The hub of a spraying octocopter has a round opening, 148 mm across, in its 2 mm lower plate, and this part closes it from below and carries the electrical distribution board. Measured from the opening's centre, eight M3 nuts sit in the plate on an 82 mm radius, at 22.5° and every 45° on. Four M4 spacers under the board stand on the part on a 36 mm radius, at 45°, 135°, 225° and 315°.

The same spacers are tied to the mast above, and at full thrust they pull upward with up to 780 N in all. The board must come out downward together with this part for service. It works outdoors, and 40 are needed a year.

The load enters at 36 mm radius and leaves at 82 mm at the farthest, so I let the plate bend over 46 mm. Taking simple radial strips, with the four holes out of the 226 mm circle, 780 x 46 / 208 gives 173 N mm per mm. That is about 115 MPa in 3 mm sheet and 260 MPa in 2 mm, where 6061-T6 yields near 275. So I take 3 mm, laser-cut, tumbled and anodised.

The disc is 148 mm across, like the opening. Only eight ears, 12 mm wide, reach out to the M3 screws, which saves a full flange; 4 mm fillets ease their roots. The spacers get 4.5 mm holes. A 36 mm hole in the middle saves mass and lets air to the board's underside, and it stays well inside the spacers' circle.

The part in FreeCAD (millimetres):

```python
"""Hatch."""

import math
import FreeCAD as App
import Part
from FreeCAD import Vector

ARMS = 8
ARM_STEP = 360 / ARMS
QUARTERS = (45, 135, 225, 315)
BEARINGS = [ARM_STEP * (k + 0.5) for k in range(ARMS)]
CLEAR = {3: 3.4, 4: 4.5}
PILLAR_R = 36
PILLARS = [(PILLAR_R * math.cos(math.radians(a)), PILLAR_R * math.sin(math.radians(a))) for a in QUARTERS]
HATCH_R, HATCH_SCREW_R, HATCH_EAR = 74, 82, 12  # the board comes out downward on its hatch
HATCH_T = 3
EAR_R = HATCH_EAR / 2
FILLET_R = 4
Z = Vector(0, 0, 1)


def polar(r, angle):
    return Vector(r * math.cos(math.radians(angle)), r * math.sin(math.radians(angle)), 0)


def ear_fillet(side):
    """Rim end, midpoint and ear end of the fillet beside an ear that points along +x."""
    y = EAR_R + FILLET_R
    x = math.sqrt((HATCH_R + FILLET_R) ** 2 - y ** 2)
    centre = Vector(x, side * y, 0)
    rim = centre * (HATCH_R / (HATCH_R + FILLET_R))
    flank = Vector(x, side * EAR_R, 0)
    towards = (rim - centre) + (flank - centre)
    mid = centre + towards * (FILLET_R / towards.Length)
    return rim, mid, flank


# one ear and the rim up to the next ear
rim_1, mid_1, flank_1 = ear_fillet(-1)
rim_2, mid_2, flank_2 = ear_fillet(1)
tip_1 = Vector(HATCH_SCREW_R, -EAR_R, 0)
tip_2 = Vector(HATCH_SCREW_R, EAR_R, 0)
next_rim = polar(HATCH_R, ARM_STEP + math.degrees(math.atan2(rim_1.y, rim_1.x)))
sector = [
    Part.Arc(rim_1, mid_1, flank_1).toShape(),
    Part.LineSegment(flank_1, tip_1).toShape(),
    Part.Arc(tip_1, Vector(HATCH_SCREW_R + EAR_R, 0, 0), tip_2).toShape(),
    Part.LineSegment(tip_2, flank_2).toShape(),
    Part.Arc(flank_2, mid_2, rim_2).toShape(),
    Part.Arc(rim_2, polar(HATCH_R, ARM_STEP / 2), next_rim).toShape(),
]
plan = Part.Wire([e.rotated(Vector(0, 0, 0), Z, a) for a in BEARINGS for e in sector])
hatch = Part.Face(plan).extrude(Vector(0, 0, HATCH_T))

holes = [Part.makeCylinder(PILLAR_R / 2, HATCH_T + 2, Vector(0, 0, -1))]
for x, y in PILLARS:
    holes.append(Part.makeCylinder(CLEAR[4] / 2, HATCH_T + 2, Vector(x, y, -1)))
for a in BEARINGS:
    holes.append(Part.makeCylinder(CLEAR[3] / 2, HATCH_T + 2, polar(HATCH_SCREW_R, a) - Z))

result = hatch.cut(holes)
Part.show(result)
```
